Design the worm for a small greased gearbox, one per drive and two per robot, 100,000 a year. It turns at 6,700 rpm and passes up to 22 mN m; the wheel pushes back along its axis with about 33 N, either way.

All distances are from the motor's face. The motor shaft is 3.17 mm thick and ends at 12 mm; the boss round it ends at 2.6. The acetal wheel has 46 teeth, normal module 0.8, right-hand helix of 7.7° and a 6 mm face. It is to turn once for 46 turns of the worm. Its axis crosses at 22.3 mm, 21.57 mm to the side. A 683 bearing (3 x 7 x 3) sits fixed in the housing from 31 to 34 mm. The room round the worm has a radius of 4.8 mm up to 29.7 mm, then a 5.3 mm opening, and ends at 36.1. The motor's own bearings shouldn't take the thrust.

The thrust comes both ways, so the tip bearing must hold the worm both ways. A shoulder at 31 mm bears on one side of it, and an E-clip in a 1.9 mm groove on the other.

The centre distance leaves a pitch diameter of 6 mm. One start at module 0.8 gives the 7.7° lead angle and 46 to 1. The thread runs from 18 to 27 mm, well past the wheel's contact on both sides, and is 7.6 mm across, inside the 9.6 mm room. Its root is 4 mm thick, too thin to bore for the motor shaft, so the thread stands beyond the shaft's end. A 6.5 mm hub grips the shaft over 8.5 mm, with 0.012 mm of press.

Free-cutting steel suits it: the worm is turned from bar, hub and bore first, then thread, journal and groove in one chucking, so that they run true together.

The model, in build123d:

```python
"""Worm. One start, right-handed; z counts from the motor's face. A shoulder and an E-clip hold the tip bearing between them."""

import math
from build123d import *

DRAFT = 0.6
DISC_X = 74
SPUR_M = 1
PINION_TEETH = 12
GEAR_TEETH = 54
WORM_M = 0.8
WORM_PITCH_D = 6
WORM_BACKLASH = 0.15
LEAD_ANGLE = math.degrees(math.asin(WORM_M / WORM_PITCH_D))
AXIAL_M = WORM_M / math.cos(math.radians(LEAD_ANGLE))
LEAD = math.pi * AXIAL_M
SPUR_CENTRES = SPUR_M * (PINION_TEETH + GEAR_TEETH) / 2
IDLER_ANGLE = 45
IDLER = (DISC_X + SPUR_CENTRES * math.cos(math.radians(IDLER_ANGLE)), SPUR_CENTRES * math.sin(math.radians(IDLER_ANGLE)))
MOTOR_X = 75
MOTOR_SHAFT_D = 3.17
MOTOR_SHAFT_L = 12
SHAFT_BORE = MOTOR_SHAFT_D - 0.012  # press seat on the shaft of either motor
WORM_HUB_D, WORM_HUB, WORM_NECK, WORM_THREAD, WORM_TIP, WORM_L = 6.5, 3.5, 14.5, (18, 27), 31, 35.6  # counted from the motor's face
TIP_BEARING, CLIP = (3, 7, 3), (1.9, 4.5, 0.5)  # 683, and an E-clip to DIN 6799
BASE = (Align.CENTER, Align.CENTER, Align.MIN)


def slope(height, draft=DRAFT):
    """How far a drafted wall leans over that height."""
    return height * math.tan(math.radians(draft))


def posts(places, r, z0, z1, mode=Mode.ADD, draft=DRAFT):
    """Round posts or holes of radius r at z0, narrowing toward z1."""
    ends = (r, r - slope(abs(z1 - z0), draft))[:: 1 if z1 > z0 else -1]
    with Locations(*[(x, y, min(z0, z1)) for x, y in places]):
        if draft:
            Cone(*ends, abs(z1 - z0), align=BASE, mode=mode)
        else:
            Cylinder(r, abs(z1 - z0), align=BASE, mode=mode)


def holes(places, d, z0, z1, lead_in=0.0):
    """Straight holes from z0 to z1, with a chamfer at their mouth, z0."""
    posts(places, d / 2, z0, z1, Mode.SUBTRACT, 0)
    if lead_in:
        posts(places, d / 2 + lead_in, z0, z0 + math.copysign(lead_in, z1 - z0), Mode.SUBTRACT, 45)


def drill_point(d, z):
    """The cone that a drill leaves above height z, on the piece's axis."""
    with Locations((0, 0, z)):
        Cone(d / 2, 0, 0.3 * d, align=BASE, mode=Mode.SUBTRACT)


def profile(points):
    """An upright section through (radius, height) points; a third number rounds that corner."""
    with BuildSketch() as section:
        Polygon(*[p[:2] for p in points], align=None)
        for r, z, radius in (p for p in points if len(p) == 3):
            fillet(section.vertices().sort_by_distance((r, z, 0))[0], radius)
    return Plane.XZ * section.face()


def turned(points, mode=Mode.ADD):
    revolve(profile(points), Axis.Z, mode=mode)


WORM_R, WORM_ROOT_R = WORM_PITCH_D / 2 + WORM_M, WORM_PITCH_D / 2 - 1.25 * WORM_M
WORM_GROOVE = LEAD / 2 + WORM_BACKLASH / 3 - 2.5 * WORM_M * math.tan(math.radians(20))  # width at the root
WORM_BORE_END, NECK_R, TIP_R = MOTOR_SHAFT_L + 1, WORM_ROOT_R - 0.05, TIP_BEARING[0] / 2
CLIP_GROOVE = (WORM_TIP + TIP_BEARING[2], WORM_TIP + TIP_BEARING[2] + CLIP[2] + 0.05)
WORM_PROFILE = [(WORM_HUB_D / 2 - 0.3, WORM_HUB), (WORM_HUB_D / 2, WORM_HUB + 0.3), (WORM_HUB_D / 2, WORM_NECK), (NECK_R, WORM_NECK), (NECK_R, WORM_THREAD[0]), (WORM_R, WORM_THREAD[0]),
                (WORM_R, WORM_THREAD[1] - 1), (WORM_R - 1, WORM_THREAD[1]), (NECK_R, WORM_THREAD[1]), (NECK_R, WORM_TIP), (TIP_R, WORM_TIP), (TIP_R, WORM_L - 0.3), (TIP_R - 0.3, WORM_L)]
WORM_MESH = IDLER[0] - MOTOR_X  # here the groove faces +x

depth = WORM_R + 0.2 - WORM_ROOT_R
flare = slope(depth, 20)
section = profile([(WORM_ROOT_R, -WORM_GROOVE / 2), (WORM_ROOT_R + depth, -WORM_GROOVE / 2 - flare), (WORM_ROOT_R + depth, WORM_GROOVE / 2 + flare), (WORM_ROOT_R, WORM_GROOVE / 2)])
turn = Solid.sweep(section, Edge.make_helix(LEAD, LEAD, WORM_PITCH_D / 2), is_frenet=True)
with BuildPart() as worm:
    turned([(0, WORM_HUB), *WORM_PROFILE, (0, WORM_L)])
    for k in range(-5, 5, 2):
        add(turn.rotate(Axis.Z, 180).moved(Pos(0, 0, WORM_MESH + k * LEAD / 2)), mode=Mode.SUBTRACT, clean=False)
    turned([(CLIP[0] / 2, CLIP_GROOVE[0]), (TIP_R + 1, CLIP_GROOVE[0]), (TIP_R + 1, CLIP_GROOVE[1]), (CLIP[0] / 2, CLIP_GROOVE[1])], Mode.SUBTRACT)
    holes([(0, 0)], SHAFT_BORE, WORM_HUB, WORM_BORE_END, 0.3)
    drill_point(SHAFT_BORE, WORM_BORE_END)

result = worm.part
```
